Each arm of a drone carries a motor controller in an aluminium case that is screwed down on a flat plastic saddle, and the joint must keep out pesticide mist and a washing hose. The case's rim is 148 by 70 mm outside, with 6 mm corners and a 2 mm wall; pillars on the saddle hold it 1.4 mm off, and their flanks stand 36.2 mm either side of the case's long centre line. The case runs warm, shakes with the motor and is opened for repair, and four to a drone make 32,000 seals a year.

Pillars fix the gap, so the seal's thickness alone sets its squeeze. Foam of 2 mm pressed to 1.4 mm gives 30 per cent, enough to follow a cast rim that hasn't been machined. Closed-cell EPDM takes the warmth and the washing, and lets no water through its body.

The frame is 150 by 72 mm outside and 141 by 63 mm inside. Its 4.5 mm band reaches 1 mm outside the rim and 1.5 mm inside the wall, so a case that lands slightly off still sits wholly on foam. Wider isn't possible at the pillars, where 0.2 mm is left. One closed frame, die cut from sheet, has no joints at the corners, where a laid strip would leak first.

CAD program (CadQuery, mm):

```python
"""Controller seal."""

import cadquery as cq

ESC_X = (-222, -74)
ESC_HALF = 35
SEAL_T = 2


def oblong(w, h, r, thickness):
    """A plate with rounded corners."""
    return cq.Workplane("XY").rect(w, h).extrude(thickness).edges("|Z").fillet(r)


def rim_seal(w, h, r, thickness):
    """A frame of foam under the rim of a case."""
    return oblong(w + 2, h + 2, r + 1, thickness).cut(oblong(w - 7, h - 7, r - 3.5, thickness))


result = rim_seal(ESC_X[1] - ESC_X[0], 2 * ESC_HALF, 6, SEAL_T)
```
